Behind the elbow of our welding arm is a flat milled face with an opening, 84 mm wide and 72 mm high, with 14 mm corner radii. Fitters reach the harness through it. It needs a cover that keeps welding dust out; liquid gasket goes under it.

Four M4 threads surround the opening, 96 mm apart across and 76 mm apart in height, on the same centre. The elbow is painted aluminium, and the arm lifts everything mounted on it, so grams count a little. Nothing loads the cover except the screws and a careless hand. Quantity: 1,000 a year.

Nothing here asks for a formed part. A flat blank of 5052-H32, laser cut, deburred and powder coated, closes the hole at about a third of the weight of the same sheet in steel, and doesn't set up corrosion against the aluminium elbow.

It measures 90 x 112 mm, so it overlaps the opening by 14 mm at the sides and 9 mm above and below. That is the land for the gasket. The 4.5 mm screw holes sit 7 and 8 mm from the edges. At 2 mm the sheet is stiff enough to spread the screws' pull along the gasket between them. The corners have a 7 mm radius.

CAD program (CadQuery, mm):

```python
"""Hatch cover. The origin is the opening's centre on the elbow's milled face: X runs up the face, Y across it and Z outward."""

import cadquery as cq

CLEARANCE = {3: 3.4, 4: 4.5, 5: 5.5, 6: 6.6, 8: 9, 10: 11, 12: 13.5, 16: 18}

HATCH_T = 2

result = (
    cq.Workplane("XY")
    .box(90, 112, HATCH_T, centered=(True, True, False))
    .edges("|Z")
    .fillet(7)
    .pushPoints([(38, 48), (-38, 48), (-38, -48), (38, -48)])
    .circle(CLEARANCE[4] / 2)
    .cutThruAll()
)
```
